Each finger of a robot hand needs a fixed half for its knuckle, anchored in the palm's finger plate. Datum: the knuckle's pin; x runs toward the fingertip and z toward the pad.

- The plate's socket is 12.2 mm wide and begins at x −14. From z −5.6 it reaches z 1.9, and z 5.6 ahead of x −9.4.
- A screw comes from the back at x −10.
- In the two middle fingers, a tendon 1.6 mm thick leaves a liner at x −9.4, z 5.3 and runs forward over the knuckle.
- The moving link has a slot 7 mm wide, with its floor at x 5.8, and turns on a 3 mm pin fixed in it.
- It bends 90° toward the pad and must stop at straight. There, 300 g on the fingertip gives 0.22 N m.
- The finger must come off with one screw.
- 160 a year.

The knuckle needs a pivot and a stop, and one tongue gives both. It is 6.4 mm wide in the 7 mm slot and round about the pin, with an 11 mm diameter. Its hole is drilled to 3.2 mm, so it turns freely on the 3 mm pin.

On the back, a heel reaches x 5.65. It meets the slot's floor about 2° past straight. The two faces then stand 2° apart, so the heel's edge bears alone, at a lever of 3.6 mm, and the load is 220 / 3.6 = 61 N. At PA12's yield of about 45 MPa, a strip 61 / (6.4 × 45) = 0.2 mm high carries it, so the edge beds in by only about 0.01 mm. Sintered PA12 is enough, and four roots a hand need no mould.

The body is 12 × 11 mm and fills the socket with 0.1 mm a side. Its rear end is lowered to z 1.8 to pass under the plate. A sloping groove, 2.2 mm wide, lets the tendon out over the body. One 2.2 mm thread-forming screw enters a 1.7 mm hole from the back.

CAD program (FreeCAD, mm):

```python
"""Finger root."""

import FreeCAD as App
import Part
from FreeCAD import Vector

PLAY = 0.3  # between printed faces that move
PIN_D = 3  # ISO 2338 dowels
DRILLED = 0.2
FREE = DRILLED - 0.05
TAP_PILOT = 1.7
CORD_HOLE = 2.2
WIDTH, HEIGHT, TONGUE, PAD_R, BACK_R = 12, 11, 6.4, 1, 2.4
HEEL_DROP = 3.8  # the tongue's heel is the stop at straight
ROOT_L = 14
ROOT_SCREW_X, ROOT_STEP = -10, (-9.2, 1.8)  # the plate holds the tendon's liner over the root's lowered end
SHOULDER = HEIGHT / 2 + PLAY


def side(corners, y0, y1):
    """A prism through corners (x, z), from y0 to y1."""
    points = [Vector(x, y0, z) for x, z in corners]
    face = Part.Face(Part.makePolygon(points + points[:1]))
    return face.extrude(Vector(0, y1 - y0, 0))


def boss(start, end, d):
    """A cylinder from one point to another."""
    way = Vector(*end) - Vector(*start)
    return Part.makeCylinder(d / 2, way.Length, Vector(*start), way)


def section(x0, x1):
    """The finger's section, from x0 to x1."""
    y, z = WIDTH / 2, HEIGHT / 2
    body = Part.makeBox(x1 - x0, WIDTH, HEIGHT, Vector(x0, -y, -z))
    for corner_z, radius in ((-z, BACK_R), (z, PAD_R)):
        edges = [
            e for e in body.Edges
            if abs(abs(e.CenterOfMass.y) - y) < 0.01 and abs(e.CenterOfMass.z - corner_z) < 0.01
        ]
        body = body.makeFillet(radius, edges)
    return body


def add_tongue(shape, x):
    """A round tongue about the pin at x, with the heel that stops the next link just past straight."""
    r, reach, y = HEIGHT / 2, SHOULDER - PLAY / 2, TONGUE / 2
    tongue = side([(x - SHOULDER, -r), (x + r / 2, -r), (x + reach, -HEEL_DROP), (x + reach, 0), (x, r), (x - SHOULDER, r)], -y, y)
    tongue = tongue.fuse(boss((x, -y, 0), (x, y, 0), HEIGHT))
    shape = shape.fuse(tongue).removeSplitter()
    return shape.cut(boss((x, -y, 0), (x, y, 0), PIN_D + FREE))


root = section(-ROOT_L, -SHOULDER)
root = add_tongue(root, 0)
root = root.cut(Part.makeBox(ROOT_STEP[0] + ROOT_L, 2 * WIDTH, HEIGHT - ROOT_STEP[1], Vector(-ROOT_L, -WIDTH, ROOT_STEP[1])))
root = root.cut(side([(ROOT_STEP[0], 4), (-1, HEIGHT / 2), (ROOT_STEP[0], HEIGHT / 2)], -CORD_HOLE / 2, CORD_HOLE / 2))  # the tendon's groove
root = root.cut(boss((ROOT_SCREW_X, 0, -HEIGHT / 2), (ROOT_SCREW_X, 0, 0), TAP_PILOT))

result = root.removeSplitter()
Part.show(result)
```
